- Job: push a carbide insert sideways against two pocket walls, and stay in the tool body when the insert is changed.
- Datum: the insert's top face. The insert is 4.76 mm thick with a 3.81 mm hole; the walls support it from 0.4 to 4.16 mm down.
- Body, below the insert: a 6.5 mm mouth 1.8 mm deep, ending in a 140° cone, then an M5 x 0.8 through thread. Mouth and cone sit 0.2 mm off the thread's axis, toward the walls' corner.
- The body's underside crosses the axis 12.7 mm down, at 18° from square; nothing may stand out of it.
- Tightened from above with a hex key to 2 N m; expected side push 1,100 N.
- It must also come out if the upper end is damaged.
- Coolant and fine chips. 3,000 a year.

A pin pulled onto an off-centre cone tips by itself, so one turned piece does the pushing. A 5.9 mm collar leaves 0.1 mm to the mouth on the side away from the walls' corner and bears there.

The head is a barrel, 3.65 mm at its widest, 2.38 mm down. It drops through the hole with 0.16 mm to spare and presses near mid-thickness even when it leans, between the ends of the walls.

Bending where the 3.55 mm waist meets its root radius is 1,100 × 2.18 / 4.39 = 550 MPa before the notch effect. That asks for 42CrMo4 hardened to about 47 HRC, and a 0.6 mm radius above the collar.

The socket takes a 2 mm key. A 2.5 mm one would leave only 0.3 mm of wall at its corners. A second socket below frees the pin from underneath. At 12 mm long, the pin's lower edge stops just inside the sloping underside.

The model, in FreeCAD:

```python
"""Lock pin."""

import math

import FreeCAD as App
import Part
from FreeCAD import Vector

INSERT_T = 4.76
FLOOR = -INSERT_T
THREAD_D = 5
UNDERCUT_D = 3.9
THREAD_CHAMFER = 0.5
DRILL_POINT = 140
CONE_SLOPE = 1 / math.tan(math.radians(DRILL_POINT / 2))
PIN_HEAD_D, PIN_WAIST_D, PIN_CHAMFER, PIN_ROOT_R, PIN_KEY = 3.65, 3.55, 0.2, 0.6, 2
PIN_L, PIN_THREAD_L, PIN_SOCKET = 12, 4, 2.5
MOUTH_D, COLLAR_D, PIN_LIFT = 6.5, 5.9, 0.4
MOUTH_DEPTH, CONE_OFFSET, COLLAR_R = 1.8, 0.2, 0.3
COLLAR_TOP = FLOOR - PIN_LIFT
COLLAR_RIM = FLOOR - MOUTH_DEPTH - ((MOUTH_D - COLLAR_D) / 2 - CONE_OFFSET) * CONE_SLOPE
COLLAR_ROOT = COLLAR_RIM - (COLLAR_D - UNDERCUT_D) / 2 * CONE_SLOPE
PIN_WAIST = COLLAR_TOP + PIN_ROOT_R
PIN_BARREL = [(PIN_WAIST_D / 2, -PIN_CHAMFER), (PIN_HEAD_D / 2, (PIN_WAIST - PIN_CHAMFER) / 2), (PIN_WAIST_D / 2, PIN_WAIST)]
KEY_PLAY, CHIP_ROOM = 0.05, 0.5


def pilot_hole(key, depth):
    """Diameter, and depth to the drill's point, of the hole under a broached socket."""
    d = key + 2 * KEY_PLAY
    return d, depth + CHIP_ROOM + d / 2 / math.tan(math.radians(59))


def socket(key, depth):
    """Hexagon socket for an ISO 2936 key."""
    d, point = pilot_hole(key, depth)
    profile = Part.makePolygon([Vector(x, 0, z) for x, z in
                                [(0, 0), (0, -point), (d / 2, -depth - CHIP_ROOM), (d / 2, 0), (0, 0)]])
    pilot = Part.Face(profile).revolve(Vector(0, 0, 0), Vector(0, 0, 1), 360)
    corner = (key + KEY_PLAY) / 2 / math.cos(math.radians(30))
    hexagon = Part.makePolygon([Vector(corner * math.cos(math.radians(60 * i)), corner * math.sin(math.radians(60 * i)), 0)
                                for i in [0, 1, 2, 3, 4, 5, 0]])
    return pilot.fuse(Part.Face(hexagon).extrude(Vector(0, 0, -depth))).removeSplitter()


waist, collar, neck, thread = PIN_WAIST_D / 2, COLLAR_D / 2, UNDERCUT_D / 2, THREAD_D / 2
outline = Part.makePolygon([Vector(x, 0, z) for x, z in [
    PIN_BARREL[0], (waist - PIN_CHAMFER, 0), (0, 0), (0, -PIN_L), (thread - THREAD_CHAMFER, -PIN_L),
    (thread, THREAD_CHAMFER - PIN_L), (thread, PIN_THREAD_L - PIN_L), (neck, PIN_THREAD_L - PIN_L + thread - neck),
    (neck, COLLAR_ROOT), (collar, COLLAR_RIM), (collar, COLLAR_TOP), (waist + PIN_ROOT_R, COLLAR_TOP)]])
bulge = PIN_ROOT_R * math.cos(math.radians(45))
root = Part.Arc(Vector(waist + PIN_ROOT_R, 0, COLLAR_TOP),
                Vector(waist + PIN_ROOT_R - bulge, 0, PIN_WAIST - bulge),
                Vector(waist, 0, PIN_WAIST))
barrel = Part.Arc(*[Vector(x, 0, z) for x, z in reversed(PIN_BARREL)])
section = Part.Face(Part.Wire(outline.Edges + [root.toShape(), barrel.toShape()]))
pin = section.revolve(Vector(0, 0, 0), Vector(0, 0, 1), 360)
pin = pin.makeFillet(COLLAR_R, [e for e in pin.Edges
                                if isinstance(e.Curve, Part.Circle) and abs(e.Curve.Center.z - COLLAR_ROOT) < 1e-6])

upper = socket(PIN_KEY, PIN_SOCKET)
flip = App.Placement(Vector(0, 0, -PIN_L), App.Rotation(Vector(1, 0, 0), 180))
lower = upper.transformed(flip.toMatrix())  # the lower one frees the pin from below
pin = pin.cut(upper).cut(lower)

result = pin
Part.show(result)
```
